A floor-standing switchgear cabinet rests on bases that a forklift can carry. This part closes the rear of the base under two bays, 1346 mm wide together. x runs from its left end, seen from the front, z up from the room floor.

- Five cross members, z 10 to 127, end 40 mm ahead of the cabinet's rear face. Their flat end tabs lie at x 0 to 40, 652 to 692, 693 to 733, 1240 to 1280 and 1300 to 1340. All must become one stiff base.
- Forks enter by front openings of 361 x 78 mm, centred at x 428 and 988, z 68, and must pass out here.
- A fork 150 mm wide can press up with 10 kN. The floor plates above, 3 mm thick, have a 50 mm upturned sill along this edge, at x 43 to 567 and 653 to 1303, and share that load.
- The floor plates lie at z 127, with holes for M8 at x 127, 483, 737 and 1219, 20 mm inside the rear face.
- Two floor anchors need 14 mm holes, reached from behind.
- Indoor use; 40 a year.

The rail has to join five members, let forks through and hold two floors. I fold it from 4 mm S235, laser cut, as a channel 127 high and 40 deep. At 40 a year that needs no press tool.

The flanges point to the rear. The web then gives the member tabs a flat face to be welded to, and the anchors in the lower flange stay within reach from behind.

The fork openings repeat those in front, 361 x 78 with 8 mm corners. Only 20 mm of height is left above them. A fork gives 10,000 N x (361 - 75) / 4 = 715 N·m, and that strip, with a section modulus of about 400 mm³, can't bear it alone. The floor and its sill add about 2,100 mm³, which still leaves 715,000 / 2,500 = 286 MPa, over the 235 MPa at which S235 yields; and over the left opening the sill stops 41.5 mm short of the end. So a lintel of S355, 430 long, 70 deep and 20 mm high, lies over each opening, centred on it and welded to the front of the web at z 107 to 127. Its 70 x 20² / 6 = 4,667 mm³ bear the fork alone at 153 MPa. At that length the left one ends 9 mm short of the nearest member tab, and the right one has more room. Their upper welds are ground flush, as the floors lie on them. A loaded lift must still be tested.

Four M8 threads in the upper flange hold the floors; 4 mm gives each 3.2 turns. The rail is powder coated after welding.

The part in FreeCAD (millimetres):

```python
"""Twin rear rail."""

import FreeCAD as App
import Part
from FreeCAD import Vector

BEND_R = 3  # inside; one thickness in thicker sheet
BASE_T = 4
CONTROL_W, SWITCH_W = 610, 736
BASE_H = 127
BASE_FLANGE = 40
FORK_Z, FORK_H, FORK_R = 68, 78, 8
TWIN_FORK_W, TWIN_FORK_XS = 361, (428, 988)
LINTEL_L, LINTEL_W = 430, 70  # over each fork opening, between the members' tabs
FLOOR_BOLT_Y, FLOOR_BOLT_INSET = 20, 127
ANCHOR_D, ANCHOR_Y, ANCHOR_INSET = 14, 16, 100


def bent_block(length, depth, z, height, r):
    """Block ahead of y = 0, the cabinet's rear face, with its two long front edges rounded."""
    block = Part.makeBox(length, depth, height, Vector(0, -depth, z))
    edges = [e for e in block.Edges
             if abs(e.Length - length) < 1e-6 and abs(e.CenterOfMass.y + depth) < 1e-6]
    return block.makeFillet(r, edges)


def window(x, z, width, height, r):
    block = Part.makeBox(width, BASE_FLANGE, height,
                         Vector(x - width / 2, -BASE_FLANGE, z - height / 2))
    edges = [e for e in block.Edges if abs(e.Length - BASE_FLANGE) < 1e-6]
    return block.makeFillet(r, edges)


widths = (CONTROL_W, SWITCH_W)
length = sum(widths)
floor_xs = [sum(widths[:k]) + x for k, w in enumerate(widths)
            for x in (FLOOR_BOLT_INSET, w - FLOOR_BOLT_INSET)]

r = max(BASE_T, BEND_R)
outside = bent_block(length, BASE_FLANGE, 0, BASE_H, r + BASE_T)
inside = bent_block(length, BASE_FLANGE - BASE_T, BASE_T, BASE_H - 2 * BASE_T, r)
# Lintels of S355, welded to the front of the web; drawn 2 mm into it, as the weld runs
lintel_z = FORK_Z + FORK_H / 2
lintels = [Part.makeBox(LINTEL_L, LINTEL_W + BASE_T / 2, BASE_H - lintel_z,
                        Vector(x - LINTEL_L / 2, -BASE_FLANGE - LINTEL_W, lintel_z))
           for x in TWIN_FORK_XS]
rail = outside.cut(inside).fuse(lintels)

cuts = [window(x, FORK_Z, TWIN_FORK_W, FORK_H, FORK_R) for x in TWIN_FORK_XS]
cuts += [Part.makeCylinder(8 / 2, BASE_T, Vector(x, -FLOOR_BOLT_Y, BASE_H - BASE_T))
         for x in floor_xs]
cuts += [Part.makeCylinder(ANCHOR_D / 2, BASE_T, Vector(x, -ANCHOR_Y, 0))
         for x in (ANCHOR_INSET, length - ANCHOR_INSET)]

result = rail.cut(cuts)
Part.show(result)
```
